- One of two side plates of a short link that joins two pivots of a robot's arm and carries only push and pull.
- The pivots are 300 apart. At each sits an aluminium bearing boss with an 88 mm spigot, 12 long, standing out from a shoulder 104 across.
- The shoulders, against which the plates lie, are 104 apart. The link swings between fork cheeks 130 apart.
- Load on the link: up to 16 kN either way, reversing with the arm's position.
- The joint must not work loose over years of two-shift duty.
- 120 a year, in a dusty hall.

Push and pull need only a straight strip from boss to boss. I laser-cut it from 8 mm 6061-T6, which welds to the bosses; a welded joint can't work loose, though it can crack.

The plate is a slot shape, 116 wide with round ends, so it stands 6 beyond the boss's shoulder all round and leaves a ledge for the weld. Its holes are 88.4, to drop over the spigots. The spigot shows 4 above the plate for the outer weld, and the plate's face clears the fork by 5.

At a hole 27.6 of width is left. Two plates give 2 x 8 x 27.6 = 442 mm², so 16 kN makes 36 MPa, even if the boss carries nothing across. That leaves room for the weld's softening, but not for fatigue. The load reverses, so the range there would be 72 MPa, and fillet-welded aluminium bears only some 20 over a few million swings. So the boss must carry across, with both its welds run all round. Over the full width of 116 the two plates have 1856 mm², and the range is 17 MPa. That is too close to call safe for years at full load: before the link is made, the life of its welds must be worked out for the loads of a real working cycle.

In compression each plate takes 8 kN. Pinned at 300 it would buckle at about 38 kN, so no web is needed between the two. Both plates are the same, turned over.

The model, in CadQuery:

```python
"""Link side."""

import cadquery as cq

TAIL = 300
SIDE_T = 8
STRIP_T = 6
BOSS_D = 104
BOSS_SPIGOT = 88

BOSS_W = BOSS_D + 2 * STRIP_T

side = (
    cq.Workplane("XY")
    .center(TAIL / 2, 0)
    .slot2D(TAIL + BOSS_W, BOSS_W)
    .extrude(SIDE_T)
    .faces(">Z")
    .workplane(origin=(0, 0, 0))
    .pushPoints([(0, 0), (TAIL, 0)])
    .hole(BOSS_SPIGOT + 0.4)
)

result = side
```
